- Job: closes a battery strap on a racing quadcopter. One end of the strap is fixed to it for good. The free end passes through, turns back and is pulled tight.
- Strap: woven tape, 15 mm wide and 1.5 mm thick. Both turns of the tape share the middle of the buckle.
- Load: in flight the 180 g pack can pull 11 N. If one strap takes it all, each of its two sides carries 5.5 N. A hand tightening the strap pulls about 30 N, and this governs.
- Room: it lies on top of a pack 34 mm wide and must not overhang its sides.
- Outdoors, in sun, mud and wet grass; handled at every battery change.
- Two per craft, 6,000 a year.

A bent wire loop would do for one turn of tape, but here two turns need separate bars. The buckle has two round bars between two cheeks, moulded in one piece in glass-filled nylon.

The cheeks stand 16 mm apart, 1 mm more than the tape. The bars are 3 mm thick at 7 mm pitch, so 4 mm is open between them: two layers of tape fill 3 mm and the tape still slides. Where the hook tape is welded to the free end, it is 1 mm thicker and just fills the gap, so that lap must be pulled through.

The free end turns back round its bar, so a 30 N hand pull can load that bar with 60 N. Spread over the bar, taken as free at its ends, this gives 60 × 16 / 8 / 2.65 = 45 MPa. Glass-filled nylon stands about twice that, even damp.

The cheeks are 3 mm wide, 13.5 long and 5 thick, with 1.2 mm rounds for fingers and tape. Overall the buckle measures 22 by 13.5 mm, well inside the pack's width. The mould parts through the middle of the bars, so it opens straight, without slides.

The part in CadQuery (millimetres):

```python
"""Buckle. Two bars along x between two cheeks; it lies flat, with its middle on z = 0."""

import cadquery as cq

BUCKLE_BAR, BUCKLE_PITCH, BUCKLE_GAP = 3, 7, 16
BUCKLE_CHEEK = (3, 13.5, 5)  # width, length, thickness

width, length, thickness = BUCKLE_CHEEK

cheek = (
    cq.Workplane("YZ")
    .workplane(offset=BUCKLE_GAP / 2)
    .slot2D(length, thickness)
    .extrude(width)
    .faces("|X")
    .edges()
    .fillet(1.2)
)
bars = (
    cq.Workplane("YZ")
    .pushPoints([(-BUCKLE_PITCH / 2, 0), (BUCKLE_PITCH / 2, 0)])
    .circle(BUCKLE_BAR / 2)
    .extrude((BUCKLE_GAP + width) / 2, both=True)
)
buckle = bars.union(cheek).union(cheek.mirror("YZ"))

result = buckle
```
